A gripper hangs from this part, which springs hold against a ring so that the gripper can be knocked aside and return. The datum is the centre of a spherical bearing, whose outer ring is 30 mm across and 10 mm wide. The retaining ring, bored 51 mm, has its upper face 4 mm below the datum; the housing around is bored 60 mm. Six 7 mm springs on a 48 mm circle end level with the datum and press with 45 N in all. A fixed 4 mm pin points inward at 2 mm above it, its tip 26 mm from the axis, and must stop the tool from turning. The gripper's drive has a 30 mm flange seated 13 mm below, with four M2 screws on 24.8 mm; its 42 mm sleeve begins at 24 mm below, with four M2 on 37.2 mm. The pin stands midway between two springs and in line with one screw of each four. The drive's cable leaves sideways through a bush in a 4 mm hole, 15.2 mm below the datum and, seen from above, 45° clockwise from the pin. The tool tilts 5° and rises 5.5 mm. We need 120 a year.

The tool must seat in the same place each time, so bearing bore, rim and drive seat should share one axis. Turning from 6061 bar does that, and keeps the moving mass low. It is anodised black against frost and wear.

The rim is 58.5 across, 0.75 clear of the housing, and 7 thick. It rests on the ring, and tilting starts over its edge. Six pockets, 3 deep, hold the springs' lower ends. The bearing's outer ring is pressed into a 29.94 seat against a shoulder.

Below the rim the neck is 48.6, which leaves 1.2 to the ring, and then tapers to a 42 nose so that it clears as it tilts. A 30 recess in the nose centres the drive.

A slot in the rim is 4.1 wide at the pin and flares by 12° a side below it. At rest the pin fits with 0.1 of play. As the plate rises, the wide part comes to the pin and frees the tilt, and on return it leads the tool back to its angle.

CAD program (CadQuery, mm):

```python
"""Tool plate. z points up from the face of the robot's flange; the bearing's centre, the brief's datum, is at z = -28."""

import math
import cadquery as cq

PITCH = {1.6: 0.35, 2: 0.4, 3: 0.5, 4: 0.7, 5: 0.8, 6: 1, 8: 1.25, 10: 1.5}
TAP_DRILL = {1.6: 1.25, 2: 1.6, 3: 2.5, 4: 3.3, 5: 4.2, 6: 5, 8: 6.8, 10: 8.5}
PRESS = 0.06
SHELL_D = 68
SHELL_BORE = 60
SHELL_Z = -32
RING_BORE = 51
BALL_Z = -28
BALL_SEAT_D = 30
BALL_SEAT_W = 10
KEY_PIN = (4, 8)
KEY_PIN_Z = -26
KEY_PIN_PLAY = 0.1
KEY_FLARE = 12
SPRING_D = 7
SPRING_PCD = 48
SPRING_Z = (-28, -8)
PLATE_TOP, PLATE_BOSS_R, PLATE_RIM_Z, PLATE_NOSE_D, PLATE_NOSE_Z, STACK_D, STACK_PCD = -23, 19, -25, 42, -52, 30, 24.8
STACK_Z = (-41, -44, -46.5, -49.5, -52.5)  # motor mount, insulating disc, hanger, collet
OUTLET = 45
BUSH_D = 4


def polar(r, angle, x=0, y=0):
    return x + r * math.cos(math.radians(angle)), y + r * math.sin(math.radians(angle))


def about(middle, half):
    return middle - half, middle + half


def tapped(z, pcd, size, depth):
    """Four threads that go up from a face at z, with their tap drill's run-out."""
    spots = cq.Workplane("XY", origin=(0, 0, z)).polarArray(pcd / 2, 0, 360, 4)
    threads = spots.circle(size / 2).extrude(depth)
    drilled = spots.circle(TAP_DRILL[size] / 2).extrude(depth + 2.5 * PITCH[size], combine=False)
    return threads.union(drilled)


def outlet(r, z):
    """A plane on the gripper's side, where its cables leave."""
    return cq.Plane(origin=(*polar(r, OUTLET), z), xDir=(0, 0, 1), normal=(*polar(1, OUTLET), 0))


BALL_SEAT_Z, PLATE_BORE = about(BALL_Z, BALL_SEAT_W / 2), 19.8
TOOL_PLATE = [(STACK_D / 2 + 0.3, PLATE_NOSE_Z), (PLATE_NOSE_D / 2, PLATE_NOSE_Z), (PLATE_NOSE_D / 2, PLATE_NOSE_Z + 5), (RING_BORE / 2 - 1.2, SHELL_Z - 4), (RING_BORE / 2 - 1.2, SHELL_Z),
              (SHELL_BORE / 2 - 0.75, SHELL_Z), (SHELL_BORE / 2 - 0.75, PLATE_RIM_Z), (PLATE_BOSS_R, PLATE_RIM_Z), (PLATE_BOSS_R, PLATE_TOP), (BALL_SEAT_D / 2 + 0.3, PLATE_TOP),
              ((BALL_SEAT_D - PRESS) / 2, PLATE_TOP - 0.3), ((BALL_SEAT_D - PRESS) / 2, BALL_SEAT_Z[0]), (BALL_SEAT_D / 2 - 3.2, BALL_SEAT_Z[0]), (PLATE_BORE / 2, BALL_SEAT_Z[0] - 3.2),
              (PLATE_BORE / 2, STACK_Z[0]), (STACK_D / 2, STACK_Z[0]), (STACK_D / 2, PLATE_NOSE_Z + 0.3)]


def key_pin_slot():
    """Its floor looks outward; it is open above and below the rim."""
    half, throat, top, low = (KEY_PIN[0] + KEY_PIN_PLAY) / 2, KEY_PIN_Z - 0.3, PLATE_RIM_Z + 3, SHELL_Z - 3
    wide = half + (throat - low) * math.tan(math.radians(KEY_FLARE))
    return (
        cq.Workplane("XZ", origin=(0, SHELL_D / 2 - KEY_PIN[1] - 0.4, 0))
        .polyline([(half, top), (half, throat), (wide, low), (-wide, low), (-half, throat), (-half, top)])
        .close()
        .extrude(-KEY_PIN[1])
        .edges("|Y")
        .fillet(1.7)
    )


plate_pockets = (
    cq.Workplane("XY", origin=(0, 0, PLATE_RIM_Z))
    .polarArray(SPRING_PCD / 2, 0, 360, 6)
    .circle((SPRING_D + 0.5) / 2)
    .extrude(SPRING_Z[0] - PLATE_RIM_Z)
)
plate_outlet = cq.Workplane(outlet(23.2, STACK_Z[0] - BUSH_D / 2 - 0.2)).circle(BUSH_D / 2).extrude(-9)

result = (
    cq.Workplane("XZ")
    .polyline(TOOL_PLATE)
    .close()
    .revolve(360, (0, 0, 0), (0, 1, 0))
    .cut(key_pin_slot())
    .cut(plate_pockets)
    .cut(tapped(STACK_Z[0], STACK_PCD, 2, 5.5))
    .cut(tapped(PLATE_NOSE_Z, 37.2, 2, 5))
    .cut(plate_outlet)
)
```
